The customer's gripper is bolted to this piece, the turning end of a robot's wrist. Distances are measured back from its front face.

- Front: ISO 9409-1-31.5-4-M5, with a 20 mm centring bore, four M5 threads on a 31.5 mm circle, and a 5 mm dowel on the same circle, midway between two of them.
- Back: a reducer hub whose end face lies 8 mm back. It has a 28 mm recess, 2.5 mm deep, and twelve M3 threads on a 34 mm circle, the first 15° from the dowel.
- The reducer's 19 mm input shaft spins in the middle, level with that end face.
- The fixed housing round it is 60 mm across and ends 4 mm back; inside it is 54.6 mm wide.
- Load: 4 kg, with up to 8.3 N m about the axis.
- Grippers are changed often. Indoors, oil possible.
- 300 a year.

Frequent gripper changes wear threads and a bare face, so this is stainless steel 303, which turns well and needs no coating. It is turned from bar, and the holes follow on the mill.

Only 8 mm lie between the front face and the reducer. A 2 mm spigot centres the piece in the hub, and the M5 threads run through the full 8 mm. A relief 21 mm across leaves 1 mm to the spinning shaft. With the 4 mm centring bore in front, 3 mm of metal remain in the middle.

The rim is 60 mm across and covers the housing's end with a 0.5 mm gap. Behind it the diameter drops to 54 mm to turn inside the housing.

Only six of the twelve M3 threads are used. The other six would run into the M5 holes or the dowel. The heads are sunk 4 mm, below the face. At 17 mm radius, 8.3 N m puts 81 N on each screw.

The model, in build123d:

```python
"""Tool flange. Its face, z = 0, is ISO 9409-1-31.5-4-M5."""

import math
from types import SimpleNamespace as Sizes
from build123d import *

X, Y, Z = Vector(1, 0, 0), Vector(0, 1, 0), Vector(0, 0, 1)
WRIST = 65
PLAY = 0.04
LEAD = 0.5
CLEAR = {2.5: 2.9, 3: 3.4, 4: 4.5, 5: 5.5, 6: 6.6, 8: 9}
SIZE_11 = Sizes(name="11", d=54, flange=9, length=18, hub=41, pilot=40, seat=28, flex=27, bore=8, shaft=19,
                outer=(48, 6, 2.5), inner=(34, 12, 3), drive=(13, 4, 2.5), seal=(18, 24, 3), o_ring=0, peak=8.3, grams=(90, 90, 40))
PILOT_H = 2
NOSE_D = 60
NOSE_END = 61
J6_X = 39
TOOL_BOLTS, TOOL_PILOT, TOOL_DOWEL = (31.5, 4, 5), 20, 5  # ISO 9409-1-31.5-4-M5
TOOL_SCREW_ANGLES = (75, 105, 165, 195, 255, 285)


def seat(origin=(0, 0, 0), normal=Z, along=None):
    """A place on a face: its z stands out of the face."""
    return Plane(origin, along or (Y if abs(normal.X) > 0.99 else X), normal).location


def on_z(z, spots, way=1):
    return [seat((x, y, z), Z * way) for x, y in spots]


def polar(r, angle):
    return r * math.cos(math.radians(angle)), r * math.sin(math.radians(angle))


def circle_of(bolts, frame=Location(), start=None):
    """The places of a bolt circle, which straddles the frame's x axis unless it starts elsewhere."""
    d, count = bolts[:2]
    return [frame * Pos(*polar(d / 2, (180 / count if start is None else start) + 360 * k / count)) for k in range(count)]


HANGING = (Align.CENTER, Align.CENTER, Align.MAX)


def drill(places, d, depth):
    with Locations(places):
        Cylinder(d / 2, depth, align=HANGING, mode=Mode.SUBTRACT)


def spun(profile):
    """A solid of revolution about z from (diameter, z) corners; a third number chamfers that corner."""
    points, plain = [], [Vector(p[0] / 2, 0, p[1]) for p in profile]
    for k, (corner, here) in enumerate(zip(profile, plain)):
        points += [here + (plain[(k + step) % len(plain)] - here).normalized() * corner[2] for step in (-1, 1)] if corner[2:] else [here]
    return Solid.revolve(Face(Wire.make_polygon(points)), 360, Axis.Z)


TOOL_BACK = J6_X + SIZE_11.length - WRIST
TOOL_SCREWS = [polar(SIZE_11.inner[0] / 2, angle) for angle in TOOL_SCREW_ANGLES]

spigot, rim = SIZE_11.seat - PLAY, NOSE_END + 0.5 - WRIST
with BuildPart() as flange:
    add(spun([(0, TOOL_BACK + 1), (21, TOOL_BACK + 1), (21, TOOL_BACK - PILOT_H), (spigot, TOOL_BACK - PILOT_H, LEAD), (spigot, TOOL_BACK), (SIZE_11.d, TOOL_BACK, LEAD),
              (SIZE_11.d, rim), (NOSE_D, rim), (NOSE_D, 0, 1), (TOOL_PILOT, 0, LEAD), (TOOL_PILOT, -4), (0, -4)]))
    drill(circle_of(TOOL_BOLTS), TOOL_BOLTS[2], -TOOL_BACK + PILOT_H)
    drill(on_z(0, [(TOOL_BOLTS[0] / 2, 0)]), TOOL_DOWEL, -TOOL_BACK + PILOT_H)
    drill(on_z(0, TOOL_SCREWS), CLEAR[3], -TOOL_BACK)
    drill(on_z(0, TOOL_SCREWS), 6, 4)

result = flange.part
```
